Thirteen cables, 4 to 12 mm thick, leave a control console at floor level and need a cover on a concrete floor, clear of the walkway, against kicks and dirt. They lie side by side in a band about 165 mm wide. Measured from the start beside the console, the run is 885 mm long. Centred at 780 mm, a side duct joins from the left; it is 160 mm wide inside and 210 mm over its flanges. The cables that turn into it cross over others up to 10 mm thick. At the far end a narrower duct, 90 mm wide inside, carries straight on, its left wall in line with this one's. The cover must lift off when a cable is added. Forty a year.

A hat section laid over the cables can go on last and come off again: a top, two walls and two flanges on the floor. It is bent from 1.5 mm DC01 and powder-coated.

Inside it is 220 mm wide, which leaves over 25 mm each side of the cable band. It is 30 mm high, because a 12 mm cable crossing a 10 mm one needs 22 mm.

The left flange stops at 674 mm, which leaves 211 mm for the side duct's full 210 mm. The left wall runs on over that duct's flanges, 4.5 mm clear of the floor, so that the cut misses its own flange's bend. Wall and top are cut away only from 697.5 to 862.5 mm, 1 mm clear of the side duct's walls, and the top is cut back 5 mm there so the two tops butt. If the wall stopped with its flange, a gap about 24 mm wide and 28 mm high would let dirt in on each side of the side duct's walls. The side duct is laid first; this cover then goes on and lifts off without moving it. Four 6.6 mm holes in the 25 mm flanges take floor screws. The flanges' edges and both ends are broken by 0.4 mm, since cables are pulled past them. So are the side opening's edges, since cables turn there and a hand meets them when the cover is lifted.

The far duct is narrower and would leave 128 mm of the end open to dirt. A flap 124 mm wide is bent down from the top beside it. The flap stops 1 mm above the floor, so that the cover still rests on its flanges. What stays open at the joints are slits, 4.5 mm wide at most.

It is no step: a boot in the middle of the 220 mm top would probably dent it. If users do tread there, the sheet must get thicker.

The model, in FreeCAD:

```python
"""Floor duct."""

import math

import FreeCAD as App
import Part
from FreeCAD import Vector

LEFT = Vector(-1, 0, 0)
RIGHT = Vector(1, 0, 0)
FRONT = Vector(0, -1, 0)
BACK = Vector(0, 1, 0)
CLEAR = {4: 4.5, 5: 5.5, 6: 6.6, 8: 9, 10: 11, 12: 13.5, 16: 18, 20: 22}
SHEET, SHEET_R = 1.5, 2
RELIEF = SHEET + SHEET_R + 1  # keeps a cut clear of a bend
EDGE_BREAK = 0.4  # on cut edges that a hand or a cable meets
BEAM_Y = 380
WAY_W = 90
WAY_NOTCH = 5
DUCT = (220, 30, 25)
DUCT_START = -400
POST_DUCT_W = 160
DUCT_Y = (DUCT_START, BEAM_Y + POST_DUCT_W / 2 + DUCT[2])
FLOOR_DUCT = (DUCT[0], DUCT_Y[1] - DUCT_Y[0], POST_DUCT_W)


def both(size):
    return (-size / 2, size / 2)


def four(a, b):
    return [(u, v) for u in both(a) for v in both(b)]


def block(xs, ys, zs):
    return Part.makeBox(xs[1] - xs[0], ys[1] - ys[0], zs[1] - zs[0], Vector(xs[0], ys[0], zs[0]))


def outline(points, radii):
    """The face within these points, whose rounded corners are all square."""
    corners = []
    for i, (p, r) in enumerate(zip(points, radii)):
        a = (points[i - 1] - p).normalize()
        b = (points[(i + 1) % len(points)] - p).normalize()
        corners.append((p + a * r, p + (a + b) * (r * (1 - math.sqrt(0.5))), p + b * r))
    edges = []
    for i, (start, middle, end) in enumerate(corners):
        edges.append(Part.LineSegment(corners[i - 1][2], start).toShape())
        if radii[i]:
            edges.append(Part.Arc(start, middle, end).toShape())
    return Part.Face(Part.Wire(edges))


def folded(near, normal, t, r=SHEET_R):
    """The section of a bent sheet whose metal lies to the left of the line, seen against the normal."""
    normals = [normal.cross(b - a).normalize() for a, b in zip(near, near[1:])]
    pairs = list(zip([normals[0], *normals], [*normals, normals[-1]]))
    far = [p + (m + n) * (t / (1 + m.dot(n))) for p, (m, n) in zip(near, pairs)]
    near_r, far_r = [0], [0]
    for m, n in pairs[1:-1]:
        near_is_outer = m.cross(n).dot(normal) > 0
        near_r.append(r + t if near_is_outer else r)
        far_r.append(r if near_is_outer else r + t)
    near_r.append(0)
    far_r.append(0)
    return outline(near + far[::-1], near_r + far_r[::-1])


def dressed(blank, *ways):
    """The blank with the cut edges broken round its outermost faces on each of these sides."""
    edges = []
    for way in ways:
        reach = max(f.CenterOfMass.dot(way) for f in blank.Faces)
        for face in blank.Faces:
            if reach - face.CenterOfMass.dot(way) < 0.001:
                edges += face.OuterWire.Edges
    return blank.makeChamfer(EDGE_BREAK, edges)


def end_flap(x0, x1, y):
    """Hangs from a duct's top with its outer face at y, 1 clear of the floor."""
    h, inside = DUCT[1], y - SHEET
    line = [Vector(x0, inside - 2 * RELIEF, h), Vector(x0, inside, h), Vector(x0, inside, 1)]
    flap = folded(line, RIGHT, SHEET).extrude(Vector(x1 - x0, 0, 0))
    lowest = [e for e in flap.Edges if abs(e.CenterOfMass.z - 1) < 0.01 and abs(e.Length - (x1 - x0)) < 0.01]
    return dressed(flap.makeChamfer(EDGE_BREAK, lowest), LEFT, RIGHT)


def hat_duct(w, length, branch, onward):
    """A hat section from y = 0; its left side opens near the far end for a branch of that width, and a flap closes the end beside a narrower duct onward."""
    _, h, lip = DUCT
    walled = length - (branch + 2 * lip + 1)
    line = [(-w / 2 - lip, 0), (-w / 2, 0), (-w / 2, h), (w / 2, h), (w / 2, 0), (w / 2 + lip, 0)]
    duct = folded([Vector(x, 0, z) for x, z in line], FRONT, SHEET).extrude(BACK * length)
    lengthwise = [e for e in duct.Edges if abs(abs(e.CenterOfMass.x) - w / 2 - lip) < 0.01 and abs(e.Length - length) < 0.01]
    duct = duct.makeChamfer(EDGE_BREAK, lengthwise)

    left, middle = (-w / 2 - lip, WAY_NOTCH - w / 2), length - branch / 2 - lip
    gap = [middle + v for v in both(branch + 2 * SHEET + 2)]
    duct = duct.cut(block(left, (walled, length), (0, RELIEF)))  # the wall runs on over the branch's flanges
    duct = duct.cut(block(left, gap, (0, h + SHEET))).removeSplitter()
    cut = [e for face in duct.Faces if any(abs(face.CenterOfMass.y - y) < 0.01 for y in (walled, *gap)) for e in face.Edges]
    cut += [e for e in duct.Edges if abs(e.CenterOfMass.z - RELIEF) < 0.1 or abs(e.CenterOfMass.x - left[1]) < 0.1]
    duct = duct.makeChamfer(EDGE_BREAK, [e for e in cut if abs(e.Length - SHEET) > 0.1])  # all but the corners across the sheet

    for u, v in four(w + lip + 5, walled - 60):
        duct = duct.cut(Part.makeCylinder(CLEAR[6] / 2, SHEET, Vector(u, walled / 2 + v, 0)))

    x0, x1 = onward + SHEET - w / 2, w / 2 - RELIEF
    duct = duct.cut(block((x0 - SHEET, x1 + SHEET), (length - 1 - RELIEF, length), (0, h + SHEET)))  # leaves a slot each side of the flap's bend
    return duct.fuse(end_flap(x0, x1, length - 1)).removeSplitter()


result = dressed(hat_duct(*FLOOR_DUCT, onward=WAY_W), FRONT, BACK)
Part.show(result)
```
